- Carries the pilot's controls in a submersible's dry cabin and covers a circuit board on the floor.
- Datum: the floor, at the board's middle.
- Board: 160 mm athwart by 100 mm, 10 mm above the floor, with plugs on its top. It must stay within reach.
- Controls, each on an M6 stud: stop button (60 mm base) 110 mm to port and 60 forward; joystick (80 mm) 50 forward; arm controller (90 mm) 95 to starboard and 20 forward.
- Three 5 mm leads go down to the board.
- The seat's front edge is 230 mm aft, and its cushion's top 245 mm up.
- A hand may push sideways with 300 N.
- Build rate: two a year.

A folded hat does the whole job: a top for the controls, two legs, and feet to screw down. It is open fore and aft, so a hand can reach the board's plugs.

The top stands 260 mm up, just above the cushion. It spans 320 mm and is 240 mm deep, which fits the three bases on the flat between the bends and leaves 110 mm to the seat. A 30 mm hole on the pilot's side passes the leads.

The sheet is 3 mm 5052-H32, which bends well at an inside radius of 6 mm. Even with the feet counted as hinges, 300 N puts 150 × 0.26 = 39 N m on each leg. Over 240 × 3²/6 = 360 mm³ that is 108 MPa, against a yield of about 190. The feet stand 32 mm out, with four 6.6 mm holes far enough from the bends for M6 heads.

The model, in CadQuery:

```python
"""Console. The origin is on the underside of its top, 257 mm above the floor at the board's middle; x looks to starboard, y forward, z up."""

import cadquery as cq

BEND = 2  # inside radius of folded sheet, in thicknesses
HAT_T, HAT_FOOT = 3, 32
span, height, length = 320, 260, 240
CLEAR = {6: 6.6}

top, foot = HAT_T / 2, HAT_T * 1.5 - height
half = HAT_T / 2
inner, outer, end = span / 2 - half, span / 2 + half, span / 2 + HAT_FOOT

CONSOLE_WAY, CONSOLE_WAY_D = (0, -70), 30
CONSOLE_STUDS = {"Stop button": (-110, 60), "Joystick": (0, 50), "Master arm": (95, 20)}


def at_bend(e):
    return abs(e.Center().x) < outer + half


def inside(e):
    return foot < e.Center().z < top


# Sheet bent to a line in x and z.
sheet = (
    cq.Workplane("XZ")
    .polyline([
        (-end, foot - half),
        (-inner, foot - half),
        (-inner, top - half),
        (inner, top - half),
        (inner, foot - half),
        (end, foot - half),
        (end, foot + half),
        (outer, foot + half),
        (outer, top + half),
        (-outer, top + half),
        (-outer, foot + half),
        (-end, foot + half),
    ])
    .close()
    .extrude(length / 2, both=True)
)
sheet = sheet.edges("|Y").filter(lambda e: at_bend(e) and inside(e)).fillet(BEND * HAT_T)
sheet = sheet.edges("|Y").filter(lambda e: at_bend(e) and not inside(e)).fillet((BEND + 1) * HAT_T)

foot_holes = (
    cq.Workplane("XY", origin=(0, 0, HAT_T - height))
    .rarray(span + HAT_FOOT + 8, length - 60, 2, 2)
    .circle(CLEAR[6] / 2)
    .extrude(HAT_T)
)
stud_holes = (
    cq.Workplane("XY")
    .pushPoints(list(CONSOLE_STUDS.values()))
    .circle(CLEAR[6] / 2)
    .extrude(HAT_T)
)
way = cq.Workplane("XY").pushPoints([CONSOLE_WAY]).circle(CONSOLE_WAY_D / 2).extrude(HAT_T)

result = sheet.cut(foot_holes).cut(stud_holes).cut(way)
```
